Owners of a small flying wing lift this hatch at every battery change, and it also carries the camera. Measured from the nose tip in mm (x sideways, y aft, z up), it covers the nose back to a fixed edge through (±105, 176), (±70, 201) and (±67, 441). It is glued to a flat 2 mm frame below z=0, which holds 10 mm magnets at (±46, 114) and (±56, 422). A slot in the lower body, 26 wide at y=22 and 32 wide at y=28, with its floor at z=-7.5, can locate it through the frame's opening. The pack under it is 35 wide and reaches z=15. The camera, 39 x 55 x 22 with a 22 mm lens, sits centred at y=196 on 1 mm tape, its base at z=71, with a clear view ahead and a plug behind. Suction reaches 11 N at 90 km/h. Cooling air must leave at the rear. We need 6,000 a year.

The hatch has to be light, as it hangs on magnets, and soft enough to take a knock. Pressed foam with a 4 mm wall does both. Solid posts, 18 mm wide at the foot, stand over the four magnets and give them a face to be glued to.

The camera's pocket has its floor at z=70. The skin rises toward the back, so the pocket is only about 1 mm deep in front and 17 mm behind: the lens looks out freely while the rear of the case is held. A 16 x 8 mm hole behind it passes the plug. Against a forward knock the camera has only its tape.

A 7 mm deep tongue at the nose drops into the body's slot and stops the front sliding forward or sideways. The rear edge has a 50 x 7 mm slot for the air. The sides stand 0.15 mm inside the nominal edge, so the hatch lifts freely.

CAD program (build123d, mm):

```python
"""Canopy."""

import math
from bisect import bisect
from functools import cache
from build123d import *

HALF_SPAN = 475
HINGE_Y, HINGE_Z = 575, 10  # the elevons' hinge line runs straight across, in the upper skin
HINGE_UNDER = 1  # underside below the parting plane at the hinge
WALL = 4
DRAFT, POCKET_DRAFT = 1, 2  # degrees, on seams and in pockets
GAP = 0.15
LEADING_EDGE = [(0, 0), (20, 6), (30, 15), (37, 28), (44, 52), (53, 97), (59, 124), (67, 148), (77, 168), (93, 187),
                (112, 205), (134, 224), (184, 268), (258, 322), (340, 375), (480, 459)]  # x, y
FULLNESS = [(0, 106, 36), (45, 106, 36), (75, 92, 32), (110, 76, 27), (184, 60, 21), (258, 50, 17), (340, 41, 13),
            (480, 30, 8)]  # x, and how full the aerofoil is above and below
AEROFOIL = (1, 1.86, 0.36)  # weights of nose, crest and reflex
HUMP = [(0, 0, 30, 2), (104, 0, 30, 2), (118, 4, 44, 2.2), (140, 17, 58, 2.7), (170, 29, 66, 3.1), (200, 40, 69, 3),
        (235, 47, 71, 2.7), (280, 46, 72, 2.5), (350, 39, 77, 2.4), (440, 24, 94, 2.4), (500, 23, 96, 2.1),
        (560, 26, 84, 2), (620, 31, 72, 2.3)]  # y, height over the aerofoil, half-width, squareness
POD = [(0, 0, 1, 3), (6, 7, 20, 3), (15, 16, 30, 3), (29, 27, 37, 3), (46, 31, 42, 3), (62, 37, 46, 3), (98, 47, 51, 3),
       (150, 53, 60, 3), (220, 54, 66, 3), (320, 49, 68, 3), (420, 41, 64, 3), (520, 33, 56, 3), (620, 28, 46, 3)]  # the same, below
HUMP_BLEND, POD_BLEND, BLUNT_EDGE = 1.6, 1.3, 3.3
STATIONS = [0.4, 1.2, 2.6, 4.6, 7.4, 11, 15.5, 21, 28, 36, 45, 55, *range(66, 270, 11), 276, 290, 306, *range(324, 630, 20)]
SKIN_OVERRUN = 160  # the body's skin is drawn this far out, and the canopy is cut from it
CANOPY_EDGE = [(105, 176), (70, 201), (67, 441)]
CANOPY_CORNER = 12
CANOPY_VENT = (50, 7)  # cooling air leaves by this slot in its rear edge
DECK_LINE_Y = 431
RIM_LAND = 7  # the shells' wall where they meet
REAR_BAY = [(30, 416), (27, 520), (16, 582)]
REAR_BAY_HEIGHT = 24
CANOPY_TONGUE = [(13, 22), (16, 28)], 7  # half outline and depth; it drops through the rim into the belly
MAGNET_D = 10
MAGNETS = [(46, 114), (56, 422)]
TAPE = (20, 30, 1)
CAMERA_AT, CAMERA, LENS_D, LENS_L = (0, 196, 71), (39, 55, 22), 22, 12
CAMERA_HOLE, CAMERA_SLOT = (0, 228), (16, 8)  # passes the camera's plug
BASE = (Align.CENTER, Align.CENTER, Align.MIN)


def tan(degrees):
    return math.tan(math.radians(degrees))


def fair(rows, u, column=1):
    """A column's value at u, on a fair curve through the rows that never overshoots them."""
    us, vs = [r[0] for r in rows], [r[column] for r in rows]
    steps = [b - a for a, b in zip(us, us[1:])]
    rates = [(b - a) / h for a, b, h in zip(vs, vs[1:], steps)]
    inner = [3 * (g + h) / ((2 * h + g) / p + (h + 2 * g) / q) if p * q > 0 else 0 for p, q, g, h in zip(rates, rates[1:], steps, steps[1:])]
    slopes = [rates[0], *inner, rates[-1]]
    i = min(max(bisect(us, u) - 1, 0), len(us) - 2)
    h, t = steps[i], (u - us[i]) / steps[i]
    return (1 - t) ** 2 * ((1 + 2 * t) * vs[i] + t * h * slopes[i]) + t * t * ((3 - 2 * t) * vs[i + 1] + (t - 1) * h * slopes[i + 1])


def edge_y(x):
    """The leading edge, which rounds into the nose."""
    return fair([(a, math.sqrt(b)) for a, b in LEADING_EDGE], abs(x)) ** 2


def edge_x(y):
    inside, outside = 0, HALF_SPAN
    for _ in range(30):
        x = (inside + outside) / 2
        inside, outside = (x, outside) if edge_y(x) < y else (inside, x)
    return inside


def skin_height(x, y, side):
    """Distance of the upper (side 1) or lower (-1) skin from the parting plane: the reflexed aerofoil, with hump or pod on it."""
    column, at_hinge, swell, blend = (1, HINGE_Z, HUMP, HUMP_BLEND) if side > 0 else (2, HINGE_UNDER, POD, POD_BLEND)
    t, full = max(y - edge_y(x), 0) / (HINGE_Y - edge_y(x)), fair(FULLNESS, abs(x), column)
    nose, crest, reflex = AEROFOIL
    if t <= 1:
        wing = math.sqrt(t) * (at_hinge + full * (1 - t) * (nose * (1 - t) ** 2 + crest * t * (1 - t) + reflex * t * t))
    else:
        wing = at_hinge + (t - 1) * (at_hinge / 2 - reflex * full) * (side > 0)
    across = min(abs(x) / fair(swell, y, 2), 1)
    return wing + fair(swell, y) * (1 - across ** fair(swell, y, 3)) ** blend


def outer_height(x, y, side):
    """The body's skin; the lower shell keeps a blunt rear edge, so that its mould fills."""
    return math.hypot(skin_height(x, y, side), BLUNT_EDGE * y / HINGE_Y if side < 0 else 0)


def inner_height(x, y, side):
    """The same for the inside of a shell."""
    height = skin_height(x, y, side)
    return height - WALL * math.hypot(1, skin_height(abs(x) + 1, y, side) - height, skin_height(x, y + 1, side) - height)


def across_body(y, half, height, side):
    """A section across the body: the curve of the height function, closed just past the parting plane."""
    xs = [half * math.sin(1.45 * k / 24) / math.sin(1.45) for k in range(24, -25, -1)]
    points, foot = [Vector(x, side * height(x, y, side)) for x in xs], -side * 8
    heel = half + abs(points[0].Y - foot) * tan(POCKET_DRAFT)
    with BuildSketch(Plane.XZ.offset(-y)) as section:
        with BuildLine():
            add(Edge.make_spline(points, parameters=list(range(len(points)))))
            Polyline(points[-1], (-heel, foot), (heel, foot), points[0])
        make_face()
    return section.sketch


@cache
def body_skin(side):
    """All that lies under the body's upper skin (side 1) or over its lower skin (-1)."""
    sections = [across_body(y, min(edge_x(y) - 0.25, SKIN_OVERRUN), outer_height, side) for y in STATIONS]
    with BuildPart() as skin:
        loft(sections)
        split(bisect_by=Plane.XY, keep=Keep.TOP if side > 0 else Keep.BOTTOM)
    return skin.part


@cache
def body_inside(side):
    """The room one wall inside that skin."""
    sections = [across_body(y, min(edge_x(y - 2) - RIM_LAND, SKIN_OVERRUN - 20), inner_height, side) for y in STATIONS if y > 20]
    with BuildPart() as inside:
        loft(sections)
    return inside.part


def whole(half):
    """A symmetric outline from its left half, listed front to back."""
    return [*half, *((-x, y) for x, y in reversed(half))]


def oblong(x, y, width, length, play=0):
    a, b = width / 2 + play, length / 2 + play
    return [(x + a, y - b), (x + a, y + b), (x - a, y + b), (x - a, y - b)]


def grown(corners, by):
    """An anticlockwise outline, moved outward."""
    points = [Vector(p) for p in corners]
    normals = [(b - a).normalized().cross(Vector(0, 0, 1)) for a, b in zip(points, points[1:] + points[:1])]
    moved = [p + (m + n) * (by / (1 + m.dot(n))) for p, m, n in zip(points, normals[-1:] + normals, normals)]
    return [(p.X, p.Y) for p in moved]


def drafted(corners, floor, mouth, radius=0, draft=POCKET_DRAFT, true_at=None, rounded=None):
    """A prism that widens from its floor to its mouth, and has the outline at its floor or at the height true_at."""
    level = floor if true_at is None else true_at
    with BuildPart() as prism:
        for z in (floor, mouth):
            by = (z - level) * math.copysign(tan(draft), mouth - floor)
            with BuildSketch(Plane.XY.offset(z)) as outline:
                Polygon(*grown(corners, by), align=None)
                if radius:
                    fillet([v for v in outline.vertices() if rounded is None or rounded(v)], radius + by)
        loft(ruled=True)
    return prism.part


def post(at, diameter, floor, mouth):
    """A round peg or socket that widens toward its mouth."""
    with BuildPart() as cone:
        with Locations(Plane((*at, floor), z_dir=(0, 0, mouth - floor))):
            Cone(diameter / 2, diameter / 2 + abs(mouth - floor) * tan(POCKET_DRAFT), abs(mouth - floor), align=BASE)
    return cone.part


def room(inside, cell, *bosses):
    """A core: the part of a shell's inside that lies in a drafted cell, less the bosses that stand in it."""
    with BuildPart() as core:
        add(inside)
        add(cell, mode=Mode.INTERSECT)
        for boss in bosses:
            add(boss, mode=Mode.SUBTRACT)
    return core.part


def pair(tools):
    return [*tools, *(tool.mirror(Plane.YZ) for tool in tools)]


CANOPY_OUTLINE = whole([(CANOPY_EDGE[0][0], -12), *CANOPY_EDGE])


def canopy_prism(by, floor, mouth):
    return drafted(grown(CANOPY_OUTLINE, by), floor, mouth, CANOPY_CORNER + by, DRAFT, 0, lambda v: v.Y > DECK_LINE_Y)


@cache
def canopy_form():
    with BuildPart() as outer:
        add(body_skin(1))
        add(canopy_prism(-GAP, 100, -1), mode=Mode.INTERSECT)
        add(drafted(whole(CANOPY_TONGUE[0]), -CANOPY_TONGUE[1], 1, 2))
    seat = CAMERA_AT[2] - TAPE[2]
    from_above = [
        drafted(oblong(*CAMERA_AT[:2], *CAMERA[:2], GAP), seat, 100, 2.5),
        drafted(oblong(0, CAMERA_AT[1] - CAMERA[1] / 2, LENS_D, 2 * LENS_L + 4), seat + 0.5, 100),
        drafted(oblong(*CAMERA_HOLE, *CAMERA_SLOT), 50, 100, 2)]
    tongue_y, (ear, kink, corner) = CANOPY_TONGUE[0][-1][1], CANOPY_EDGE
    cell = drafted(grown(whole([(ear[0], tongue_y - WALL), ear, kink, corner]), -WALL - 1), 100, -1, 4, DRAFT, 0)
    camera_boss = drafted(oblong(0, CAMERA_AT[1] - 2, CAMERA[0], CAMERA[1] + 2 * LENS_L, WALL), seat - WALL, 102, 4)
    from_below = [
        room(body_inside(1), cell, camera_boss, *pair([post(at, MAGNET_D + 2 * WALL, -2, 70) for at in MAGNETS])),
        drafted(oblong(0, corner[1], 2 * REAR_BAY[0][0], 30), REAR_BAY_HEIGHT, -1),  # leads and cooling air pass aft
        drafted(oblong(0, corner[1], CANOPY_VENT[0], 2 * CANOPY_VENT[1]), 50, -1, 2, DRAFT)]
    return outer.part, from_above, from_below


form = canopy_form()

outer, from_above, from_below = form
with BuildPart() as piece:
    add(outer)
    for tool in (*from_above, *from_below):
        add(tool, mode=Mode.SUBTRACT)

result = piece.part
```
